The back half of a robot's head is also its frame; from the head's middle (x right, y up, z forward) it meets the face at z 22 in an oval 149 x 87.4 mm, with 2.5 mm screws into bosses at z 24.5, x ±61, y -16 and x ±23, y 27.5. The neck below has 5.2 mm spigots, 1.2 mm high, on a plane at y -44.2 (x ±14.7, z -8.5 and x 0, z 16) for 2.5 mm screws from above, with leads rising between them; a housing is screwed on at z -30 (x ±22.5, y 12 and x ±36, y -17), its 30 mm square fan, on the axis with its back at z -21.6, needs outside air, and 19.6 mm antenna hubs turn at x ±54.5, y 15.5. A 90 mm wide microphone cover fills the crown forward of z -13, the computer gives off up to 5 W, the head weighs 350 g with a hat and gets pats of 20 N, and 10,000 are made a year.

Everything in the head hangs on this piece, so its fixings grow from one ABS moulding with a 2.4 mm wall.

The face's screws are driven from behind through deep wells, which keeps the front clean. A lip inside the seam centres the face. Four bosses carry the housing.

A square duct runs from seven slots in the back to the fan, so it draws room air and not the head's warm air. Three slots on each side let that air out.

Underneath, three pads with shallow recesses take the neck's spigots. Flat lands inside support the screw heads, and a 23 mm hole passes the leads. The holes for the antenna hubs leave at least 0.6 mm all round.

The mould opens at the seam. The crown's window and the neck's pads face across that pull, so each has a slide. Round the window the wall is stepped to half its thickness, to lap with the cover.

The model, in build123d:

```python
"""Rear shell."""

import functools
import math
from build123d import *

DRAFT = 0.6
WALL = 2.2
SHELL_WALL = 2.4
SMALL, MEDIUM, LARGE = 2, 2.5, 2.9  # tapping screws
PILOT = {SMALL: 1.6, MEDIUM: 2.0, LARGE: 2.3}
CLEAR = {SMALL: 2.2, MEDIUM: 2.8, LARGE: 3.2}
BOSS = {SMALL: 4.2, MEDIUM: 5.2, LARGE: 6.0}
WELL = {MEDIUM: 6.0, LARGE: 6.6}
WELL_WALL = 1.8
LEAD_IN = 0.3
SOCKET_PLAY = 0.2
REVEAL = 0.2
PAIRS = (60, 180, 300)
PLATFORM_TOP = 9.5
NECK_HOLE = 23
NECK_CIRCLES, NECK_SPIGOT = (17, 17, 16), 1.2  # three spigots enter the head; the front one stands further in, so the head fits one way only
HEAD_W, HEAD_H, HEAD_D, HEAD_SEAM, HEAD_LIP, HEAD_RISE = 149, 87.4, 88, 22, 2.5, 53.7
HEAD_LIP_IN = 1.3
HEAD_FULLNESS, FACE_FLAT, BACK_FLAT = {1: 0.925, -1: 0.98}, (34, 13), (42, 17)  # the chin is squarer than the crown
FACE_CURVE = ((0, 0), (0.012, 0.68), (0.24, 1), (1, 1))  # handles of the edge curve: (way in, way forward)
BACK_CURVE = ((0, 0), (0.025, 0.9), (0.11, 1), (1, 1))
HEAD_SCREWS = [(-61, -16), (61, -16), (-23, 27.5), (23, 27.5)]
NECK_LAND, VENT_W, VENT_L, VENT_PITCH, OUTLET_AT, OUTLET_L = -39.5, 2.2, 22, 4.6, (34, -2), 18
MIC_COVER_W = 90
MIC_COVER_BACK = -13
MIC_LAP = 2
MIC_Y = 36
HOUSING_SEAT = -30
HOUSING_SCREWS = [(-22.5, 12), (22.5, 12), (-36, -17), (36, -17)]
FAN_W = 30
DUCT_END = -19
ANTENNA_X = 54.5
ANTENNA_Y = 15.5
ADAPTER_D = 19.6
CUT = Mode.SUBTRACT


def lean(root, tip):
    """What the draft takes off a side between two heights."""
    return abs(tip - root) * math.tan(math.radians(DRAFT))


def around(radius, angle):
    """The point at that radius, so many degrees from the front toward +x, in the neck's frame: x right, y backward."""
    return radius * math.sin(math.radians(angle)), -radius * math.cos(math.radians(angle))


def peg(d, root, tip, mode=Mode.ADD):
    """A boss or core pin at each current location: d across at its tip, growing toward its root."""
    radii = (d / 2 + lean(root, tip), d / 2)
    add(Solid.make_cone(*(radii if tip > root else radii[::-1]), abs(tip - root), Plane.XY.offset(min(root, tip))), mode=mode)


def lead_in(d, mouth, end):
    """A chamfer at the mouth of a hole at each current location."""
    add(Solid.make_cone(d / 2 + LEAD_IN, d / 2 - LEAD_IN, 2 * LEAD_IN, Plane((0, 0, mouth), z_dir=(0, 0, end - mouth))), mode=CUT)


def pilot(d, mouth, end):
    """A drafted hole with a lead-in at each current location, d across half way down."""
    peg(d - lean(mouth, end), mouth, end, CUT)
    lead_in(d, mouth, end)


def pin(d, z0, z1, mode=CUT):
    """A straight hole, or a round body, at each current location."""
    add(Solid.make_cylinder(d / 2, abs(z1 - z0), Plane.XY.offset(min(z0, z1))), mode=mode)


def blade(x0, x1, y0, y1, root, tip, mode=Mode.ADD):
    """A rib, wall or pocket at each current location: these sizes at its tip, growing toward its root."""
    grow, w, d = lean(root, tip), x1 - x0, y1 - y0
    low, high = (grow, 0) if tip > root else (0, grow)
    plane = Plane((x0 - low, y1 + low, min(root, tip)), (1, 0, 0), (0, -1, 0))
    add(Solid.make_wedge(w + 2 * low, abs(tip - root), d + 2 * low, low - high, low - high, w + low + high, d + low + high, plane), mode=mode)


def block(x0, x1, y0, y1, z0, z1, mode=Mode.ADD):
    add(Solid.make_box(x1 - x0, y1 - y0, z1 - z0, Plane((x0, y0, z0))), mode=mode)


NECK_SCREWS = [around(r, a + 60) for r, a in zip(NECK_CIRCLES, PAIRS)]
LIP_FRONT = HEAD_SEAM + HEAD_LIP
NECK_PAD = PLATFORM_TOP - HEAD_RISE
HEAD_WELL = WELL[MEDIUM] + 2 * WELL_WALL - 0.4


def head_section(a, b, z):
    """A full oval, 2a wide and 2b high."""
    return Wire([Edge.make_bezier((x * a, 0, z), (x * a, y * k * b, z), (x * k * a, y * b, z), (0, y * b, z)) for y, k in HEAD_FULLNESS.items() for x in (y, -y)])


@functools.cache
def head_half(way, inset):
    """The face (way 1) or the back (way -1) as a solid, less inset; the back reaches past the seam, for its lip."""
    curve, flat, start = (FACE_CURVE, FACE_FLAT, HEAD_SEAM - 1) if way > 0 else (BACK_CURVE, BACK_FLAT, LIP_FRONT + 1)
    edge, a, b, end = Edge.make_bezier(*curve), HEAD_W / 2 - inset, HEAD_H / 2 - inset, way * (HEAD_D / 2 - inset)
    spots = [edge.position_at(k / 14) for k in range(15)]
    return Solid.make_loft([head_section(a + (flat[0] - a) * p.X, b + (flat[1] - b) * p.X, start + (end - start) * p.Y) for p in spots])


def box(x0, x1, y0, y1, z0, z1):
    return Solid.make_box(x1 - x0, y1 - y0, z1 - z0, Plane((x0, y0, z0)))


def layer(z0, z1):
    return box(-HEAD_W, HEAD_W, -HEAD_H, HEAD_H, z0, z1)


def top_window(half, z0, z1):
    return box(-half, half, HEAD_H / 4, HEAD_H, z0, z1)


def neck_places():
    """The neck's three screws, placed in the head's frame, each with its own z pointing up."""
    return [Location((x, 0, -y), (-90, 0, 0)) for x, y in NECK_SCREWS]


back, lap, mid, duct = -HEAD_D / 2, MIC_COVER_W / 2 - MIC_LAP, SHELL_WALL / 2, FAN_W / 2 + 0.3
with BuildPart() as shell:
    with Locations(*HEAD_SCREWS):
        peg(HEAD_WELL, back, LIP_FRONT)
    with Locations(*HOUSING_SCREWS):
        peg(BOSS[MEDIUM], back, HOUSING_SEAT)
    blade(-duct - 1.3, duct + 1.3, -duct - 1.3, duct + 1.3, back, DUCT_END)  # a duct, so that the fan draws outside air
    blade(-duct, duct, -duct, duct, DUCT_END, back, CUT)
    with Locations(*[(x, 0) for x, y in NECK_SCREWS]):  # lands for the neck screws' heads
        blade(-3.3, 3.3, -HEAD_H, NECK_LAND - lean(0, HEAD_SEAM - 1), back, HEAD_SEAM - 1)
    add(head_half(-1, mid + 0.4), mode=Mode.INTERSECT)
    add(head_half(-1, 0) - head_half(-1, SHELL_WALL))
    add(layer(LIP_FRONT, HEAD_D), mode=CUT)
    add(layer(HEAD_SEAM - REVEAL, HEAD_D) - head_half(1, HEAD_LIP_IN), mode=CUT)
    block(-lap, lap, MIC_Y, HEAD_H, MIC_COVER_BACK, HEAD_D, CUT)
    add(top_window(MIC_COVER_W / 2, MIC_COVER_BACK, HEAD_D) - head_half(-1, mid + 0.05), mode=CUT)
    add(box(-lap, lap, MIC_Y, HEAD_H, MIC_COVER_BACK - MIC_LAP, 0) & head_half(-1, mid - 0.05), mode=CUT)
    with Locations(*neck_places()):
        peg(BOSS[MEDIUM] + 2.6, NECK_PAD + 3, NECK_PAD)
        pilot(BOSS[MEDIUM] + SOCKET_PLAY, NECK_PAD, NECK_PAD + NECK_SPIGOT)
        pin(CLEAR[MEDIUM], NECK_PAD, NECK_LAND + 1)
    with Locations(Rot(-90, 0, 0)):
        peg(NECK_HOLE, NECK_PAD - 1, NECK_LAND + 1.5, CUT)
    with Locations(*HEAD_SCREWS):
        peg(WELL[MEDIUM] - 0.3, back - 1, LIP_FRONT - WALL, CUT)
        pin(CLEAR[MEDIUM], 0, LIP_FRONT)
    with Locations(*HOUSING_SCREWS):
        pilot(PILOT[MEDIUM], HOUSING_SEAT, HOUSING_SEAT - 9)
    with Locations((-ANTENNA_X, ANTENNA_Y), (ANTENNA_X, ANTENNA_Y)):
        peg(ADAPTER_D + 1.2, back - 1, HOUSING_SEAT + 2, CUT)
    with BuildSketch(Plane.XY.offset(back - 1)):  # the fan's inlet, and an outlet each side of it
        with GridLocations(VENT_PITCH, 0, 7, 1):
            SlotOverall(VENT_L, VENT_W, rotation=90)
        with Locations((-OUTLET_AT[0], OUTLET_AT[1]), OUTLET_AT):
            with GridLocations(VENT_PITCH, 0, 3, 1):
                SlotOverall(OUTLET_L, VENT_W, rotation=90)
    extrude(amount=SHELL_WALL + 2, mode=CUT)

result = shell.part
```
